Hold a 13.6 kg battery module down in its tray, in a passenger drone that may land at 4 g and rebound. The module lies flat, 300 mm long, with a groove 25.6 mm wide and 2 mm deep running lengthwise across the middle of its top. Blocks at both ends stop it from sliding. An upright M6 tie rod stands beyond each end, 162.7 mm from the module's middle, and takes a nut on top.

Allow 530 N upward from the module. There is 18 mm of free height above the groove's bottom, nuts included, and 180 mm each way from the middle. The bay is damp, and the module must come out for service. The programme takes 120 a year.

Two nuts and a flat bar hold the module and release it quickly. The bar is 25 mm wide, so it drops into the 25.6 mm groove and cannot creep sideways.

With 530 N spread over the 300 mm module and the rods 325 mm apart, the bending in the middle is about 23 N·m. A 6.35 mm thick bar has a section modulus of 25 × 6.35² / 6 = 168 mm³, which gives about 140 MPa. 6061-T6 yields near 275 MPa, and with no welding it keeps that strength. Bar and nut also stay within the free height.

It is laser cut from plate, 347 mm long with 6 mm corner radii, and left bare, as 6061 resists damp. Each end has a 6.6 mm wide slot for its rod, 18.6 mm long overall.

The model, in FreeCAD:

```python
"""Battery bar. Tie rods in its slots draw it down on a lying module."""

import FreeCAD as App
import Part
from FreeCAD import Vector

SIDES = (-1, 1)  # the bar's two ends, fore and aft
SMALL_TUBE = 19.05
MODULE = (140, 176, 300)  # standing, sockets on top
BAR_W = 25
BAR_T = 6.35
BAR_END = 11
PACKS = [(MODULE[2], MODULE[0]), (2 * MODULE[0], MODULE[2])]  # length and height of one row of modules in each of two trays: here a single lying one, in the other two standing ones; the slots span the rod spacing of both
CHOCK_PAD_T = 4
CHOCK_X = [(length + SMALL_TUBE) / 2 + 0.8 * CHOCK_PAD_T for length, _ in PACKS]


def oblong(length, width, radius, thickness):
    box = Part.makeBox(length, width, thickness, Vector(-length / 2, -width / 2, 0))
    corners = [e for e in box.Edges if e.BoundBox.ZLength > thickness / 2]
    return box.makeFillet(radius, corners)


def slot(x, spacing, width, thickness):
    """A slot along x, centred on x, with its end arcs' centres spacing apart."""
    x0, x1, r = x - spacing / 2, x + spacing / 2, width / 2
    wire = Part.Wire([
        Part.LineSegment(Vector(x0, -r, 0), Vector(x1, -r, 0)).toShape(),
        Part.Arc(Vector(x1, -r, 0), Vector(x1 + r, 0, 0), Vector(x1, r, 0)).toShape(),
        Part.LineSegment(Vector(x1, r, 0), Vector(x0, r, 0)).toShape(),
        Part.Arc(Vector(x0, r, 0), Vector(x0 - r, 0, 0), Vector(x0, -r, 0)).toShape(),
    ])
    return Part.Face(wire).extrude(Vector(0, 0, thickness))


flat, travel = oblong(2 * CHOCK_X[0] + 2 * BAR_END, BAR_W, 6, BAR_T), CHOCK_X[0] - CHOCK_X[1]

result = flat.cut([slot(side * sum(CHOCK_X) / 2, travel + 2, 6.6, BAR_T) for side in SIDES])
Part.show(result)
```
